Stretch film passes over free-turning guide rollers made from aluminium tube. Every tube end needs a part that carries its bearing.

- Tube: 40 mm outside, 36 mm bore, plain sawn ends.
- Bearing: 15 × 32 × 9 mm, sealed. Its outer face lies 2 mm beyond the tube's end.
- A fixed sleeve, 20 mm outside diameter, runs between the two inner rings and must not be touched.
- Load: up to 115 N radially at each end, at about 640 rpm.
- Film must find no edge standing out beyond the tube.
- Dry indoor use. 1,800 a year.

At 115 N strength hardly matters; alignment and a smooth outside do. The cap is turned from 6063 aluminium, so bearing seat and spigot can share an axis.

A 2 mm flange of 39.4 mm diameter covers the sawn end. The spigot has 0.15 mm of play all round, so the flange can be glued that far off centre; one as wide as the tube would then stand out by 0.15 mm as an edge for the film. At 39.4 mm it stays 0.15 mm inside the tube's surface even off centre; the tube's own edge is deburred. The bearing sits in a 9 mm pocket, flush with the flange, and is gripped by 0.025 mm.

The 35.7 mm spigot reaches 18 mm into the tube. That leaves 0.15 mm all round for adhesive. The length alone does not keep the cap square: 0.3 mm of play over 18 mm lets it tilt by 1°, and the bearing takes only about 0.15°. The flange does it, pressed home on the sawn end while the adhesive sets, so the saw cut must be square within 0.1 mm across the tube. Behind the bearing the bore narrows to 25 mm: a shoulder for the outer ring, with 2.5 mm of clearance round the fixed sleeve.

CAD program (build123d, mm):

```python
"""Idler cap. z runs into the tube from the cap's outer face; the tube's end lies at z = 2."""

from build123d import *

BEARINGS = {6002: (15, 32, 9), 6004: (20, 42, 12), 6201: (12, 32, 10), 6204: (20, 47, 14), 6206: (30, 62, 16)}  # ISO 15: bore, outside, width
PRESS = 0.025
IDLER_D = 40
IDLER_BORE = 36


def outline(points, r=0, plane=Plane.XY):
    with BuildSketch(plane) as flat:
        Polygon(*points, align=None)
        if r:
            fillet(flat.vertices(), r)
    return flat.sketch


def profile(*points):
    """Half the section of a turned piece, as (diameter, z) or (diameter, z, chamfer)."""
    spots, out = [Vector(p[0] / 2, p[1]) for p in points], []
    for k, (p, spot) in enumerate(zip(points, spots)):
        out += [spot + (spots[n % len(spots)] - spot).normalized() * p[2] for n in (k - 1, k + 1)] if len(p) > 2 else [spot]
    return outline(out, plane=Plane.XZ)


def press_seat(size, grip=PRESS):
    return BEARINGS[size][1] - grip, BEARINGS[size][2]


SPIGOT_D = IDLER_BORE - 0.3  # slips into the tube as it is drawn
FLANGE_D = IDLER_D - 0.6  # stays inside the tube's surface, even when glued off centre

with BuildPart() as cap:
    seat, width = press_seat(6002)
    revolve(profile((seat, 0, 0.4), (FLANGE_D, 0, 0.4), (FLANGE_D, 2), (SPIGOT_D, 2), (SPIGOT_D, 20, 1), (25, 20), (25, width), (seat, width)))

result = cap.part
```
